We need the lever that joins a breaker's handle to its switching spring. It swings 15° each way. Sizes are from its pivot axis at mid-swing, "out" toward the operator and "up" the wall.

- **Pivots:** two fixed 4 mm journals, reaching 1.6 mm in from side plates 19.4 mm apart.
- **Between them:** moving links, 15.8 mm wide overall.
- **Reset pin:** 3 x 19.2 mm, held at both ends, 19.5 out and 12.3 up.
- **Fixed studs:** 4 mm thick, 12.7 out and 12 up, reaching 3.2 mm in from each plate.
- **Handle:** grips a flat head 33.5 out by its upper and lower edges, 16 mm apart.
- **Spring:** a hook of 1.6 mm wire on a 3 x 8 mm cross pin, whose axis is 34.5 out. It pulls inward with up to 143 N.

Forced against a welded contact, the lever takes 840 N at the handle and 1,000 N at each end of the reset pin. Make 40,000 a year.

A U bent from 1.5 mm strip fits the narrow space beside the links. Its walls are 16.2 mm apart inside and 19.2 mm outside, which leaves 0.2 mm to the links and 0.1 mm to the side plates.

Each wall has a lobe that carries the reset pin over the fixed stud, about 0.5 mm clear at the end of the swing. The pin is pressed into 2.97 mm holes. Forced, it bears on each wall with 1,000 N / (3 x 1.5 mm) = 220 MPa, so I use S355.

The bridge has two crossed slots, 2.2 mm wide. The spring's hook passes through one; the cross pin sinks 0.5 mm into the other and can't roll away. The slots leave 6.2 mm of the bridge's 16 mm at the middle: 71.5 N x 7.75 mm / 2.3 mm³ = 240 MPa.

A progressive die makes the U. Pivot and pin holes are reamed in line after bending, because bending would shift them. Zinc plating follows.

The model, in CadQuery:

```python
"""Handle yoke. About its pivot: X along the pivot axis, Y up the wall, Z out toward the operator."""

import cadquery as cq

PRESS = 0.03  # a reamed hole is this much under the pin that is pressed into it
LINK_T = 1.5
PIN_D = 3
YOKE_X = 8.1
SIDE_X = 9.7
STUD_HOLE = 4.1
RESET_PIN, YOKE_TOP, YOKE_BRIDGE = (12.3, 19.5), 33.5, 16  # from the yoke's pivot
HOOK_SLOT = (2.2, 9.8)
HOOK_PIN_L = 8
PRONG_L = 4


def outline(points):
    """A polygon; a third number gives a corner a radius of its own."""
    sketch = cq.Sketch().polygon([p[:2] for p in [*points, points[0]]])
    for p in points:
        if len(p) > 2:
            corner = cq.selectors.NearestToPointSelector((p[0], p[1], 0))
            sketch = sketch.reset().vertices(corner).fillet(p[2])
    return sketch.reset()


def arch(half_width, top, r):
    """A block from below the yoke up to top, with its upper edges rounded."""
    return (
        cq.Workplane("XY", origin=(0, 0, -5))
        .rect(2 * half_width, 60)
        .extrude(top + 5)
        .edges("|Y and >Z")
        .fillet(r)
    )


half, neck = YOKE_BRIDGE / 2, YOKE_TOP - PRONG_L - 1.5
strip = arch(YOKE_X + LINK_T, YOKE_TOP, 1.2 + LINK_T).cut(arch(YOKE_X, YOKE_TOP - LINK_T, 1.2))

lobe = [(5.4, 20.1, 2.4), (13.9, 14.8, 3), (17, 20, 3), (13.5, 25, 4)]  # carries the reset pin over the fixed stud
side_view = [(-4, -4.3, 3.8), (4, -4.3, 3.8), *lobe, (half, neck, 2), (half, YOKE_TOP), (-half, YOKE_TOP), (-half, 15, 10)]
side = cq.Workplane("YZ").placeSketch(outline(side_view)).extrude(SIDE_X, both=True)
stud_hole = cq.Workplane("YZ").circle(STUD_HOLE / 2).extrude(SIDE_X + 1, both=True)
pin_hole = cq.Workplane("YZ").center(*RESET_PIN).circle((PIN_D - PRESS) / 2).extrude(SIDE_X + 1, both=True)

# the hook pin lies in one slot, and the main spring's hook passes through the other
bridge = cq.Workplane("XY", origin=(0, 0, YOKE_TOP))
hook_slot = bridge.rect(*HOOK_SLOT).extrude(-LINK_T).edges("|Z").fillet(0.8)
pin_slot = bridge.rect(HOOK_PIN_L + 0.6, HOOK_SLOT[0]).extrude(-LINK_T).edges("|Z").fillet(0.5)
cross = (
    hook_slot.union(pin_slot)
    .edges("|Z")
    .edges(cq.selectors.BoxSelector((-1.2, -1.2, YOKE_TOP - LINK_T), (1.2, 1.2, YOKE_TOP)))
    .fillet(0.5)
)

result = strip.intersect(side).cut(stud_hole).cut(pin_hole).cut(cross)
```
